Each of a gripper's two mirrored jaws has a second gripping plate above the first, to keep tall objects upright; that makes 40,000 a year. It is screwed to two M3 spacers, 4.1 mm inward of the jaw's pivot axis and 18.5 and 32.7 mm forward, with M3 x 5 screws that need at least 3 mm of thread. Its grip must lie 11.5 mm inward, from 40 to 51 mm forward, like the plate below. Through its level, on the axis of one jaw, passes a fixed servo housing 11.7 mm round, with a 5.5 mm boss 6 mm from the axis towards the other jaw. A fixed hexagon pillar, 4.7 mm across flats, passes through it too, midway between the jaws: 12.5 mm inward of each axis and 11 mm forward. The jaws swing outward by 120 degrees. Each plate takes up to 3.3 N at the tip.

The load is tiny, so three other things decide the shape: the housing at the pivot, the pillar between the jaws, and the wish for one part on both jaws.

I stamp it from 1.5 mm aluminium 5052-H32, which leaves 3.5 mm of the screw for the spacer. The plate is flat, with plain 3.2 mm holes and no countersinks, so the same blank turned over serves the other jaw. One tool then makes all 40,000.

The plate doesn't reach the axis. Its root is notched at 7 mm from it, which leaves 1.1 mm round the housing through the whole swing. On the inner side it ends 4 mm forward of the axis, so that it also clears the small boss when the jaws are shut. Beside the pillar its flank stays 9.2 mm inward of the axis, which leaves about 0.4 mm to the pillar's corners when shut.

In front it is a shank 7.4 mm wide, with a short slot between the screws and five rounded grip teeth at 2.6 mm pitch.

The part in FreeCAD (millimetres):

```python
"""Upper arm. One blank for both jaws, turned over on the right; its root is notched round the servo's crown."""

import math
import FreeCAD as App
import Part
from FreeCAD import Vector

M3_CLEAR = 3.2
SHEET = 1.5
SHANK_X, SHANK_W, SPACER_YS, JAW_SLOT_W, JAW_SLOT_L = -4.1, 7.4, (-18.5, -32.7), 2.2, 7.2
FLANK_X, HEEL, SHOULDER, ARM_END_X, NOTCH_R = -9.2, (-11.9, -15.7), (11.3, -5.2), 10.6, 7
ELBOW_Y, WRIST, TIP_Y = -36.5, (-6, -41.7), -52.1
GRIP_X, GRIP_Y, GRIP_TEETH, GRIP_PITCH, GRIP_FLANK, GRIP_R, GULLET_R = -11.5, -40.4, 5, 2.6, 25, 0.8, 0.5


def outline(corners):
    """A face from corners (x, y, radius)."""
    points, ends = [Vector(x, y, 0) for x, y, r in corners], []
    for k, corner in enumerate(corners):
        p, r = points[k], corner[2]
        a, b = (points[k - 1] - p).normalize(), (points[(k + 1) % len(points)] - p).normalize()
        half = a.getAngle(b) / 2
        reach = r / math.tan(half)
        ends.append((p + a * reach, p + (a + b).normalize() * (r / math.sin(half) - r), p + b * reach))
    edges = []
    for (start, middle, end), following in zip(ends, ends[1:] + ends[:1]):
        edges.append(Part.Arc(start, middle, end).toShape())
        edges.append(Part.LineSegment(end, following[0]).toShape())
    return Part.Face(Part.Wire(edges))


def rounds(places, d, z0, z1):
    """Upright rounds at each place (x, y)."""
    return [Part.makeCylinder(d / 2, z1 - z0, Vector(x, y, z0)) for x, y in places]


def finger():
    """What all four jaw plates share: from the inner flank round the serrated tip to the outer shoulder."""
    inner, outer = SHANK_X - SHANK_W / 2, SHANK_X + SHANK_W / 2
    flank = math.radians(GRIP_FLANK)
    peak = GRIP_X - GRIP_R * (1 / math.sin(flank) - 1)
    gullet = peak + GRIP_PITCH / 2 / math.tan(flank)
    serration = [(peak + 0.5, GRIP_Y - 0.2, GRIP_R)]
    for k in range(1, GRIP_TEETH):
        serration += [(gullet, GRIP_Y - (k - 0.5) * GRIP_PITCH, GULLET_R), (peak, GRIP_Y - k * GRIP_PITCH, GRIP_R)]
    return [(FLANK_X, HEEL[1] + 3, 1), (*HEEL, 1), (inner, HEEL[1] + HEEL[0] - inner, 1), (inner, ELBOW_Y, 1), *serration, (gullet, TIP_Y, 1), (WRIST[0] - 1.6, TIP_Y, 1.5),
            (*WRIST, 1), (outer, ELBOW_Y, 1), (outer, SHOULDER[1] + outer - SHOULDER[0], 1), (*SHOULDER, 1)]


UPPER_ARM_OUTLINE = finger() + [(ARM_END_X, -0.2, 0.8), (NOTCH_R, -0.2, 0.8), (NOTCH_R, -NOTCH_R, NOTCH_R - 1.2), (-3.2, -NOTCH_R, 5), (-NOTCH_R + 0.4, -4, 0.8), (FLANK_X, -4, 0.8)]
SPACERS = [(SHANK_X, y) for y in SPACER_YS]
JAW_SLOT = [(SHANK_X, sum(SPACER_YS) / 2 + end * (JAW_SLOT_L - JAW_SLOT_W) / 2) for end in (1, -1)]


def jaw_slot():
    a, b = (Vector(x, y, 0) for x, y in JAW_SLOT)
    across, along = Vector(JAW_SLOT_W / 2, 0, 0), Vector(0, JAW_SLOT_W / 2, 0)
    return Part.Face(Part.Wire([
        Part.Arc(a + across, a + along, a - across).toShape(),
        Part.LineSegment(a - across, b - across).toShape(),
        Part.Arc(b - across, b - along, b + across).toShape(),
        Part.LineSegment(b + across, a + across).toShape(),
    ]))


arm = outline(UPPER_ARM_OUTLINE).extrude(Vector(0, 0, SHEET))
arm = arm.cut(jaw_slot().extrude(Vector(0, 0, SHEET)))
arm = arm.cut(rounds(SPACERS, M3_CLEAR, 0, SHEET))

result = arm
Part.show(result)
```
